A thousand a year are needed of the coupling half that sits on the gear motors of a liquid pump and a selector valve, two in each machine, and passes up to 1.5 N m either way to a sliding plastic disc. From the motor's mounting face, a boss ends at 2.5 mm, screw heads up to 3.9 mm leave a 22.4 mm circle free, the 8 mm shaft has a flat 3 mm off its axis from 5 mm to its end at 20 mm, and the 18 mm disc starts at 25.3 mm, with a tongue 4 mm thick and 1.5 mm off centre that reaches back to 21.5 mm. On the valve's motor, a microswitch roller between 3.2 and 6.2 mm, tripped when pushed out to 9 mm from the axis, must find one position in each turn, all in the dry inside of the case.

Each motor needs a hub that grips its shaft and drives the disc's tongue, and on the valve the hub also has to work a switch. One part serves both. It is turned from aluminium bar, then milled and drilled, and stays bare because it runs dry.

The hub is 20 mm across, 1.2 mm clear of the motor's screw heads. At 22 mm long it starts 0.5 mm off the boss and ends 0.3 mm short of the disc. The 8 mm bore goes through, and an M4 set screw bears on the shaft's flat.

The slot is 4.1 mm wide, so the 4 mm tongue can slide, and 4 mm deep, which clears the shaft's end by 1 mm. It sits 1.5 mm off centre to match the tongue, so the valve cannot be assembled half a turn out.

A flat 6.7 mm from the axis lets the roller drop inside its 9 mm trip point once a turn.

CAD program (build123d, mm):

```python
"""Drive dog. z = 0 is its end by the motor, 3 mm out from the motor's mounting face."""

from build123d import *

SMALL_EDGE = 0.3
MOTOR_SHAFT = 8
HUB = 20
HUB_BORE_DEPTH = 18
CAM_FLAT = 6.7
CAM_LONG = 5
GRUB = Pos(HUB / 2, 0, 10) * Rot(0, 90, 0)
DOG_LONG = 22
DOG_SLOT = 4.1
OFFSET = 1.5
DOG_LEAD = 0.5
UP = (Align.CENTER, Align.CENTER, Align.MIN)
CUT = Mode.SUBTRACT


def rims(part, *levels):
    """The round edges of a turned piece that lie lowest (0) or highest (-1)."""
    return [edge for level in levels for edge in part.edges().filter_by(GeomType.CIRCLE).group_by(Axis.Z)[level]]


def hub(length):
    """Goes on a motor's shaft, with a set screw on its flat, and a flat of its own that works the home switch."""
    with BuildPart() as part:
        Cylinder(HUB / 2, length, align=UP)
        Cylinder(MOTOR_SHAFT / 2, HUB_BORE_DEPTH, align=UP, mode=CUT)
        chamfer(rims(part, 0), SMALL_EDGE)
        with Locations(GRUB):
            Cylinder(2, HUB, mode=CUT)
        with Locations((-CAM_FLAT - HUB / 2, 0)):
            Box(HUB, HUB, CAM_LONG, align=UP, mode=CUT)
    return part.part


def drive_slot(depth, lead):
    """An off-centre slot along y, down from z = 0, with a lead-in."""
    with BuildPart() as slot:
        with BuildSketch(Plane.XZ):
            Polygon((0, -depth), (DOG_SLOT / 2, -depth), (DOG_SLOT / 2, -lead), (DOG_SLOT / 2 + lead, 0), (0, 0), align=None)
            mirror(about=Plane.YZ)
        extrude(amount=HUB, both=True)
    return Pos(OFFSET, 0) * slot.part


with BuildPart() as dog:
    add(hub(DOG_LONG))
    Hole(MOTOR_SHAFT / 2)
    add(Pos(0, 0, DOG_LONG) * drive_slot(DOG_LONG - HUB_BORE_DEPTH, DOG_LEAD), mode=CUT)

result = dog.part
```
